One plate closes the rear end of a 90 x 92 mm hollow beam and can carry a 30 kg payload; 1,000 a year. From the beam's middle (y) and underside (z), the beam has M5 threads at (20.5, 54.5), (24, 18), (-38.5, 86.5) and (-39, 6), with 7 mm dowel seats round the second and third. An M8 screw at (35, 47) pulls the belt's clamp toward the plate with 1,200 N. The payload needs four M8 on a 65 mm square about (0, 46), and 9 mm sleeves 20 mm from (0, 35) on a cross, with a 7 mm one in its centre. A steel strip, 62 mm wide, arrives on the beam's top and must be clamped here by a bar 52 x 9.5 x 7 mm with two set screws. An end stop can push the plate outward with 7 kN at z 85. The plate must pass a window 100 x 120 mm.

The end stop's blow sizes the screws. Tilting about the lower edge, the top M5 takes 7,000 × 85 × 86.5 / (54.5² + 18² + 86.5² + 6²) = 4.8 kN. The screws are not symmetrical about the stop, so I estimate up to 6 kN on one of them; an 8.8 screw is proof to about 8 kN.

I mill the plate from 6061-T6, 20 mm thick. That holds 14 mm of M8 thread with a closed bottom, so dust cannot enter the beam, and lets all screw heads sink 0.5 mm under the face. One dowel seat is round and the other a slot aimed at it, so two dowels locate the plate without fighting each other.

The plate rises to 105 mm, 13 above the beam, to make room for the strip's clamp. Its pocket is 10 mm deep with a 67 mm wide slit for the strip. The clamp bears on a 2.5 mm roof, through which two 4 mm holes admit the key. That roof is thin, so the set screws need a low torque.

The part in build123d (millimetres):

```python
"""Rear end cap. Its inner face lies on x = 0."""

from build123d import *

PITCH = {3: 0.5, 5: 0.8, 6: 1, 8: 1.25}
TAP_DRILL = {3: 2.5, 5: 4.2, 6: 5, 8: 6.8}
CLEARANCE = {3: 3.4, 5: 5.5, 6: 6.6, 8: 9}
COUNTERBORE = {5: 9, 6: 11, 8: 15}
SLEEVE_D, SLEEVE_DEEP = 9, 2.1  # H7 seats for the user's centring sleeves
EDGE = 0.5  # broken edges and lead-ins
REAM_STOCK = 0.2  # on the diameter
PROFILE_W = 90
PROFILE_H = 92
PROFILE_R = 3
CAP_T, CAP_H = 20, 105
CAP_SCREWS = [(20.5, 54.5), (24, 18), (-38.5, 86.5), (-39, 6)]
CAP_DOWELS = CAP_SCREWS[1:3]  # hollow, round two screws; they centre the payload's face and take its shear
CAP_DOWEL_D = 7
CAP_DOWEL_SEAT = 4.5
CAP_SQUARE = 65  # four M8 for the payload, about the profile's middle
CAP_CROSS_Z, CAP_CROSS = 35, 20  # four sleeve seats round a smaller one
MIDDLE_SEAT_D, MIDDLE_SEAT_DEEP = 7, 1.6  # for a centring sleeve 7
PAYLOAD_THREAD = 14  # blind, so that the guide chamber stays shut
HEAD_SINK = 0.5  # screw heads lie this far under their faces
BELT_Z = 47
TENSION_Y = 35
DOWEL_PLAY = 0.02
DOWEL_FLOAT = 1
STRIP_POCKET_W, STRIP_POCKET_TOP, STRIP_POCKET_DEEP = 59, 102.5, 10
STRIP_SLIT_W = 67
STRIP_SLIT_H = 3.5
STRIP_SCREW_X, STRIP_SCREW_Y, STRIP_KEY_HOLE = 5, 20, 4
DOWN = (Align.CENTER, Align.CENTER, Align.MAX)
SIDES = (-1, 1)


def bore(d, depth):
    """A blind hole under each location."""
    Cylinder(d / 2, depth, align=DOWN, mode=Mode.SUBTRACT)


def seat(d, depth):
    """A fitting bore with a lead-in."""
    bore(d, depth)
    Cone(d / 2, d / 2 + EDGE, EDGE, align=DOWN, mode=Mode.SUBTRACT)


def reamed(d, depth):
    """A blind pin hole; the drill goes 1 deeper than the reamer."""
    seat(d, depth)
    bore(round(d) - REAM_STOCK, depth + 1)


def tapped(size, depth):
    """A blind thread, with its core hole three pitches deeper."""
    bore(size, depth)
    bore(TAP_DRILL[size], depth + 3 * PITCH[size])


def area(u0, u1, v0, v1, mode=Mode.ADD):
    """A rectangle between limits, in the open sketch."""
    with Locations(((u0 + u1) / 2, (v0 + v1) / 2)):
        Rectangle(abs(u1 - u0), abs(v1 - v0), mode=mode)


def facing(way, *points):
    """Locations at the points, with their z axes pointing that way."""
    return [Plane(point, z_dir=way).location for point in points]


CAP_SQUARE_HOLES = [(a * CAP_SQUARE / 2, (PROFILE_H + b * CAP_SQUARE) / 2) for a in SIDES for b in SIDES]
CAP_CROSS_HOLES = [(a * CAP_CROSS, CAP_CROSS_Z + b * CAP_CROSS) for a, b in ((1, 0), (0, 1), (-1, 0), (0, -1))]


def cap_dowel_slot():
    """In y and z; it points at the first dowel, so that the second only sets the angle."""
    first, second = map(Vector, CAP_DOWELS)
    with BuildSketch() as slot:
        SlotCenterPoint(second, second + (first - second).normalized() * DOWEL_FLOAT / 2, CAP_DOWEL_D + DOWEL_PLAY)
    return slot.sketch


out = (1, 0, 0)
with BuildPart() as cap:
    with BuildSketch(Plane.YZ) as outline:
        area(-PROFILE_W / 2, PROFILE_W / 2, 0, CAP_H)
        fillet(outline.vertices(), PROFILE_R)
    extrude(amount=CAP_T)
    chamfer(cap.faces().sort_by(Axis.X)[-1].edges(), EDGE)
    with BuildSketch(Plane.YZ):  # pocket for the strip and its clamp
        with Locations((0, PROFILE_H)):
            RectangleRounded(STRIP_POCKET_W, STRIP_POCKET_TOP - PROFILE_H, 3, align=(Align.CENTER, Align.MIN))
            RectangleRounded(STRIP_SLIT_W, STRIP_SLIT_H, 1.7, align=(Align.CENTER, Align.MIN))
    extrude(amount=STRIP_POCKET_DEEP, mode=Mode.SUBTRACT)
    with Locations(*[(STRIP_SCREW_X, side * STRIP_SCREW_Y, CAP_H) for side in SIDES]):
        bore(STRIP_KEY_HOLE, CAP_H - STRIP_POCKET_TOP)  # the key reaches the clamp's set screws
    with Locations(*facing(out, *[(CAP_T, y, z) for y, z in CAP_SCREWS])):
        bore(CLEARANCE[5], CAP_T)
        bore(COUNTERBORE[5], 5 + HEAD_SINK)
    with Locations(*facing((-1, 0, 0), (0, *CAP_DOWELS[0]))):
        reamed(CAP_DOWEL_D + DOWEL_PLAY, CAP_DOWEL_SEAT)
    extrude(Plane.YZ * cap_dowel_slot(), amount=CAP_DOWEL_SEAT, dir=out, mode=Mode.SUBTRACT)
    with Locations(*facing(out, (CAP_T, TENSION_Y, BELT_Z))):
        bore(CLEARANCE[8], CAP_T)
        bore(COUNTERBORE[8], 8 + HEAD_SINK)
    with Locations(*facing(out, *[(CAP_T, y, z) for y, z in CAP_SQUARE_HOLES])):
        tapped(8, PAYLOAD_THREAD)
    with Locations(*facing(out, *[(CAP_T, y, z) for y, z in CAP_CROSS_HOLES])):
        bore(SLEEVE_D, SLEEVE_DEEP)
    with Locations(*facing(out, (CAP_T, 0, CAP_CROSS_Z))):
        bore(MIDDLE_SEAT_D, MIDDLE_SEAT_DEEP)

result = cap.part
```
